- The lower leg of a wall-climbing robot, between two joint drums. 20 a year.
- Datum: x from the ankle axis to the knee axis at 545; z parallel to those axes; origin on the leg's centre line.
- Each drum offers a shoulder 66 from its axis and a plug 69.6 square, 28 long, corners R6. M6 threads lie in its ±y sides, 80 from the axis at z = -18, 0 and 18, and 6 mm drains 71 from the axis at z = ±24. The plugs are bonded into the tube as well as screwed, which fills the play.
- +z side: supply hose tail at x = 182.5, pilot 47.6, four screws on a 46 square.
- -z side: conduit fittings at x = 235 and 320, liner 47.6, same square.
- -y side: circuit board on a 128 x 48 pattern, its cover on 292 x 40, both centred at x = 272.5; 36 mm grommets at x = 160 and 385. A sheet box over it takes M3 screws in both z faces at x = 112, 272.5 and 433, y = -30.
- Fitters must reach the lines inside by hand.
- Up to 562 Nm of bending, rain, any attitude.

Three inch square tube, 76.2 with a 3.175 wall, is a stock size whose 69.85 inside suits the 69.6 plugs, with flat faces for everything that bolts on. In 6061-T6 it only needs sawing to 413 mm and drilling on four sides.

The +z face has six 48 mm holes at a pitch of 60. One takes the hose tail; the others let fingers in to guide lines. With the conduit ports opposite, both flanges are cut near x = 240. About 11,000 mm³ of section modulus remains, so 562 Nm gives 51 MPa, far below yield even with a threefold rise at the hole's edge.

Those holes let in rain. So 6 mm drains sit in the corners at both ends, some matching the plugs' drains and others just past the plugs' tips, and water finds a low corner in any attitude. The wall is tapped M3 and M4 for the light fittings; the M6 screws pass through 6.4 mm holes.

The part in CadQuery (millimetres):

```python
"""Lower link tube."""

import cadquery as cq

LINK = 545  # from axis to axis, both links
TUBE, TUBE_WALL = 76.2, 3.175  # 3 inch square tube
SHOULDER, SPIGOT_L = 66, 28  # from a drum's axis to its tube, and on into it
SPIGOT_SCREWS = (-18, 0, 18)
DRAIN, HOLLOW_DRAINS, TUBE_DRAINS = 6, (71, 24), (97, 31.5)  # from the axis and from the middle: in each corner of a spigot's floor, and of the tube at the spigot's tip
HOLE, HOLE_PITCH, HOLE_COUNT = 48, 60, 6
LINK_HOLES = [LINK / 2 + HOLE_PITCH * (k - (HOLE_COUNT - 1) / 2) for k in range(HOLE_COUNT)]
MAIN_PORT = LINK_HOLES[1]
FAR_PORTS = (235, 320)  # in the far side of the link
FITTING_SCREWS = 46
HOOD_EARS = (112, LINK / 2, LINK - 112)
EAR_Y = 30
WIRE_WAYS, WIRE_WAY = (160, LINK - 160), 36  # from the tube up into the box
CONTROL_HOLES = (128, 48)
DOME_SCREWS = (292, 40)


def corners(x, y, at=(0, 0)):
    return [(at[0] + a * x / 2, at[1] + b * y / 2) for a, b in ((1, 1), (-1, 1), (-1, -1), (1, -1))]


SPIGOT_MID = SHOULDER + SPIGOT_L / 2

# The link's x runs from axis to axis; its box lies toward -y, its row of holes toward +z.
near = cq.Workplane("XY", origin=(0, 0, TUBE / 2))
far = cq.Workplane(cq.Plane(origin=(0, 0, -TUBE / 2), xDir=(1, 0, 0), normal=(0, 0, -1)))
outer = cq.Workplane("XZ", origin=(0, -TUBE / 2, 0))

screws = [(x, z) for x in (SPIGOT_MID, LINK - SPIGOT_MID) for z in SPIGOT_SCREWS]
# Rain and spray come in by the row of holes, and leave by the lowest corner in any attitude. What drains into the link's box leaves by its open corners.
drains = [(end, s * z) for x, z in (HOLLOW_DRAINS, TUBE_DRAINS) for end in (x, LINK - x) for s in (1, -1)]

tube = (
    cq.Workplane("YZ", origin=(SHOULDER, 0, 0))
    .rect(TUBE, TUBE)
    .rect(TUBE - 2 * TUBE_WALL, TUBE - 2 * TUBE_WALL)
    .extrude(LINK - 2 * SHOULDER)
)

# The near side
tube = (
    tube.copyWorkplane(near)
    .pushPoints([(x, 0) for x in LINK_HOLES])
    .hole(HOLE, TUBE_WALL)
    .copyWorkplane(near)
    .pushPoints([(x, -EAR_Y) for x in HOOD_EARS])
    .hole(3, TUBE_WALL)
    .copyWorkplane(near)
    .pushPoints(corners(FITTING_SCREWS, FITTING_SCREWS, (MAIN_PORT, 0)))
    .hole(4, TUBE_WALL)
)

# The far side
tube = (
    tube.copyWorkplane(far)
    .pushPoints([(x, 0) for x in FAR_PORTS])
    .hole(HOLE, TUBE_WALL)
    .copyWorkplane(far)
    .pushPoints(
        [(x, EAR_Y) for x in HOOD_EARS]
        + [s for x in FAR_PORTS for s in corners(FITTING_SCREWS, FITTING_SCREWS, (x, 0))]
    )
    .hole(3, TUBE_WALL)
)

# The box's side; the spigots' screws and the drains go through both walls
tube = (
    tube.copyWorkplane(outer)
    .pushPoints(screws)
    .hole(6.4)
    .copyWorkplane(outer)
    .pushPoints(drains)
    .hole(DRAIN)
    .copyWorkplane(outer)
    .pushPoints([(x, 0) for x in WIRE_WAYS])
    .hole(WIRE_WAY, TUBE_WALL)
    .copyWorkplane(outer)
    .pushPoints(corners(*CONTROL_HOLES, (LINK / 2, 0)) + corners(*DOME_SCREWS, (LINK / 2, 0)))
    .hole(3, TUBE_WALL)
)

result = tube
```
